This is the outer long member of a roller-free crate lane: two belts run between it and its twin. Measure along the lane from the outlet drum's axis.

It stands on 50 mm square legs at 192, 966, 2,373 and 3,196 mm, where cross ties bring in the crates' weight. These parts screw to it at mid height:

- inner side, M8: drum plates at 95, 135, 3,275 and 3,315;
- outer side, M8: gantry at 1,103 and 1,857;
- outer side, M6: sheet cover at 2,210 and 3,010;
- outer side, M5: plastic skirt at 310 and 730.

Someone will step on it, so allow 1,000 N anywhere. It should not give more than 2 mm. The nuts could not be reached from behind. The hall is damp; 30 a year.

A step between the middle legs, 1,407 mm apart, is the worst load. A 50 x 50 x 5 S235 box tube has about 28 cm⁴. Simply supported, 1,000 N bends it 1.0 mm and stresses it to 1,000 x 1.407 / 4 / 11 cm³ = 32 MPa. It also matches the legs, which are welded under it.

The tube is sawn to 3,270 mm and starts 70 mm from the drum's axis, so both pairs of drum-plate screws lie 25 mm or more from its ends.

All threads must be in the tube itself. The 5 mm wall holds six threads of M5, so the skirt's holes are tapped directly. For M6 and M8 it is too thin; those places are drilled 11 and 13 mm in one wall for welded bushes 10 and 12 mm long. One drilling jig sets the holes.

The part in CadQuery (millimetres):

```python
"""Far lane rail. The outlet drum's axis is at x = 1450; y and z count from the tube's middle, and +Y is the outer side."""

import cadquery as cq

BUSH = {6: 11, 8: 13}  # weld-in threaded bushes: hole
TUBE = 50
TUBE_WALL = 5
HALF = TUBE / 2
SHIM_T = 2  # what goes into a welded opening stays this far from it, and peel shims take up the rest
SIDE_Y = 350
LOAD_X = 2930
PORTAL_X = SIDE_Y + SHIM_T + HALF
LANE_RAIL_X = (1520, 4790)
HEAD_BOLT_X, TAIL_BOLT_X = (1545, 1585), (4725, 4765)
COVER_SCREW_X = (3660, 4460)
SKIRT_SCREW_X = (1760, 2180)
BOTH = (-1, 1)


def drill(xs, d, face):
    """Holes through one wall, from y = face towards -Y."""
    return (
        cq.Workplane("XZ", origin=(0, face, 0))
        .pushPoints([(x, 0) for x in xs])
        .circle(d / 2)
        .extrude(TUBE_WALL)
    )


length = LANE_RAIL_X[1] - LANE_RAIL_X[0]
section = cq.Workplane("YZ", origin=(LANE_RAIL_X[0], 0, 0))
bore = (
    section.rect(TUBE - 2 * TUBE_WALL, TUBE - 2 * TUBE_WALL)
    .extrude(length)
    .edges("|X")
    .fillet(TUBE_WALL / 2)
)

result = (
    section.rect(TUBE, TUBE)
    .extrude(length)
    .edges("|X")
    .fillet(1.5 * TUBE_WALL)
    .cut(bore)
    .cut(drill(HEAD_BOLT_X + TAIL_BOLT_X, BUSH[8], TUBE_WALL - HALF))
    .cut(drill(COVER_SCREW_X, BUSH[6], HALF))
    .cut(drill([LOAD_X + s * PORTAL_X for s in BOTH], BUSH[8], HALF))
    .cut(drill(SKIRT_SCREW_X, 5, HALF))
)
```
